When a worm drive is overloaded, its worm pushes endways with up to 144 N against a plastic wall, while turning at up to 100 rpm. This piece goes between them. The worm ends in a stainless journal 4 mm across with a flat tip of 3.4 mm. The ASA wall has a pocket, open on one side: 1.2 mm wide in the direction of the push at its mouth and 1.07 mm at its bottom, 6.0 mm across at its mouth and 5.84 mm at its bottom, and 8.8 mm deep. The journal reaches in through a slot 4.15 mm wide in the pocket's wall on the worm's side, which is open toward the mouth too. The journal's axis lies in the middle of the pocket's width, 5.5 mm from its bottom. A rib on a cover closes the mouth, 9.3 mm from the bottom. The place is greased, and sees -10 to 60 °C. 20,000 a year are needed.

Directly on the plastic, the tip would press with 144 N / 9.1 mm² = 16 MPa and turn at the same time, and would soon wear a pit. A loose plate takes the rubbing and spreads the force.

The plate nearly fills the space up to the rib, 9 x 5.6 mm, which gives 49 mm² behind it and a mean of 3 MPa. The pressure is higher right under the tip, because a plate bends, so it should be as thick as the pocket allows: 1 mm.

Hard-rolled 301 strip is springy and hard enough to run against the journal with grease, and it doesn't rust. It is blanked in the hard state, so no heat treatment can warp it, then tumbled to take off the burr. The corners have a 1 mm radius.

Both faces and both ends are alike, so it can be dropped in any way round. The pocket and the cover's rib hold it without fasteners.

The model, in FreeCAD:

```python
"""Thrust plate, drawn lying flat. The origin is the middle of one face; x runs along the pocket's depth, and z with the worm's push."""

import FreeCAD as App
import Part
from FreeCAD import Vector

THRUST_T = 1
THRUST_W = 5.6
THRUST_L = 9


def oblong(length, width, height, r):
    box = Part.makeBox(length, width, height, Vector(-length / 2, -width / 2, 0))
    corners = [e for e in box.Edges if abs(e.BoundBox.ZLength - height) < 0.001]
    return box.makeFillet(r, corners)


plate = oblong(THRUST_L, THRUST_W, THRUST_T, 1)

result = plate
Part.show(result)
```
